- Hinge barrel of a sprung wing at the end of a scraper blade. The wing's frame is welded to it.
- It turns on a fixed upright 20 mm pin through two flanged plastic bushes, pressed in from either end. Each has a 25 mm shank 16 mm long, and a flange 34 mm across and 2.5 mm thick.
- Between the pin's collar and its nut there are 43.5 mm for barrel, flanges and 0.5 mm of end play.
- The wing's 4 mm plate, an 8 mm lever and a 6 mm top strip, all stainless, are cut to suit its outside.
- Worst load: the wing's tip stalls with 1,300 N, which puts about 2.5 kN across the bushes.
- It swings 45°, in slurry and sand.
- Needed: 800 a year.

The length follows from the pin: 43.5 less two flanges and the end play is 38 mm. The two 16 mm shanks fit in with 6 mm between them.

An outside of 40 mm gives each 34 mm flange a full seat and leaves a 7.5 mm wall. The wall matters because three parts are welded round it. A thin one would pull out of round and pinch the bushes.

Even so the welds will move the bore. The barrel is turned from hollow bar with stock left inside, and the 25 mm seat is reamed right through after welding, so both bushes line up.

It is 304 like the parts welded to it. Over both bushes, 2.5 kN / (2 × 18.5 × 20 mm) is about 3.4 MPa.

CAD program (FreeCAD, mm):

```python
"""Knuckle."""

import FreeCAD as App
import Part
from FreeCAD import Vector

UP = Vector(0, 0, 1)
BUSH_D = 25
KNUCKLE_D = 40
KNUCKLE_L = 38


def section(profile):
    """The half section of a turned piece, to be revolved about z."""
    points = [Vector(x, 0, z) for x, z in profile]
    return Part.Face(Part.makePolygon(points + points[:1]))


def tube_profile(bore, outside, length, edge=0.5):
    inner, outer = bore / 2, outside / 2
    return [
        (inner + edge, 0),
        (outer - edge, 0),
        (outer, edge),
        (outer, length - edge),
        (outer - edge, length),
        (inner + edge, length),
        (inner, length - edge),
        (inner, edge),
    ]


KNUCKLE_PROFILE = tube_profile(BUSH_D, KNUCKLE_D, KNUCKLE_L)
profile = KNUCKLE_PROFILE

result = section(profile).revolve(Vector(0, 0, 0), UP, 360)
Part.show(result)
```
